An air nozzle that blows chips off workpieces has to be held beside a robot's gripper. The holder bolts under a tool adapter's flange, 92 mm across, with a 3.04 mm bracket between them, round a neck 64 mm in diameter, with four M4 screws on a 79 mm circle at 45° to the axes. From the neck's centre, the nozzle stands at x = -96, y = 50 mm. Its 20 mm barrel points down through the holder; its block rests on top and is held from below by two M3 screws at (-10, -14) and (10, 14) mm from the barrel's axis. The nozzle weighs 74 g and pushes back with about 6 N. Chips and coolant are around it, and 150 holders are made a year.

Everything the holder touches lies in one plane, so a flat plate does the job: 5052 aluminium, 3.04 mm thick, laser-cut and left bare, as this alloy withstands coolant.

A 92 mm disc matches the adapter's flange. Its 64.3 mm hole slips over the neck, and about 4 mm of metal remains outside the four screw holes.

From the disc an arm 46 mm wide runs straight to the nozzle. Its width comes from the two M3 screws, which lie 17 mm from the barrel's axis; the rounded end, 23 mm in radius, leaves 4 mm outside their holes. The barrel passes through a 20.4 mm hole.

The 6 N push acts about 69 mm beyond the screw circle. That is 0.4 N m on a section modulus of 71 mm³, or under 6 MPa, and the tip moves less than 0.1 mm. The plate also has a 128 x 42 mm tab across the disc.

The model, in FreeCAD:

```python
"""Nozzle arm."""

import math
import FreeCAD as App
import Part
from FreeCAD import Vector

CLEAR = {2: 2.4, 3: 3.4, 4: 4.5, 5: 5.5, 6: 6.6, 8: 9.0, 10: 11.0}
ADAPTER_D = 92
ARM_T = 3.04
NECK_D = 64
SHEET_PCD = 79
NOZZLE_X = -96
NOZZLE_D = 20
NOZZLE_Y, NOZZLE_SCREWS, NOZZLE_ARM_W = 50, (20, 28), 46  # y of the barrel's axis, spans in x and y between the nozzle's two screws, width of the arm


def circle_of(pcd, count, first, z=0):
    """Places evenly spaced on a pitch circle."""
    angles = [math.radians(first + 360 * k / count) for k in range(count)]
    return [Vector(pcd / 2 * math.cos(a), pcd / 2 * math.sin(a), z) for a in angles]


def grid(dx, dy, x=0, y=0, z=0):
    """The corners of a rectangle; two places if one side is 0."""
    return [Vector(x + i * dx / 2, y + k * dy / 2, z) for i in ((-1, 1) if dx else (0,)) for k in ((-1, 1) if dy else (0,))]


def holes(shape, places, d, depth):
    """Plain holes, each down the z axis of its place."""
    return shape.cut([Part.makeCylinder(d / 2, depth, place - Vector(0, 0, depth)) for place in places])


def sheet_screws(z):
    return circle_of(SHEET_PCD, 4, 45, z)


def nozzle_screws(z):
    return grid(*NOZZLE_SCREWS, z=z)[::3]


NOZZLE_XY = Vector(NOZZLE_X, NOZZLE_Y, 0)

disc = Part.makeCylinder(ADAPTER_D / 2, ARM_T)

plate = Part.makeBox(128, 42, ARM_T, Vector(-64, -21, 0))
plate = plate.makeFillet(6, [e for e in plate.Edges if e.BoundBox.ZLength > ARM_T / 2])

# Arm along +x with a round end, then turned towards the nozzle
length = math.hypot(NOZZLE_X, NOZZLE_Y)
r = NOZZLE_ARM_W / 2
p1, p2, p3, p4 = Vector(0, -r, 0), Vector(length, -r, 0), Vector(length, r, 0), Vector(0, r, 0)
outline = Part.Wire([
    Part.LineSegment(p1, p2).toShape(),
    Part.Arc(p2, Vector(length + r, 0, 0), p3).toShape(),
    Part.LineSegment(p3, p4).toShape(),
    Part.LineSegment(p4, p1).toShape(),
])
slot = Part.Face(outline).extrude(Vector(0, 0, ARM_T))
slot.rotate(Vector(0, 0, 0), Vector(0, 0, 1), math.degrees(math.atan2(NOZZLE_Y, NOZZLE_X)))

arm = disc.multiFuse([plate, slot]).removeSplitter()
arm = holes(arm, [Vector(0, 0, ARM_T)], NECK_D + 0.3, ARM_T)
arm = holes(arm, sheet_screws(ARM_T), CLEAR[4], ARM_T)
arm = holes(arm, [NOZZLE_XY + Vector(0, 0, ARM_T)], NOZZLE_D + 0.4, ARM_T)
arm = holes(arm, [NOZZLE_XY + place for place in nozzle_screws(ARM_T)], CLEAR[3], ARM_T)

result = arm
Part.show(result)
```
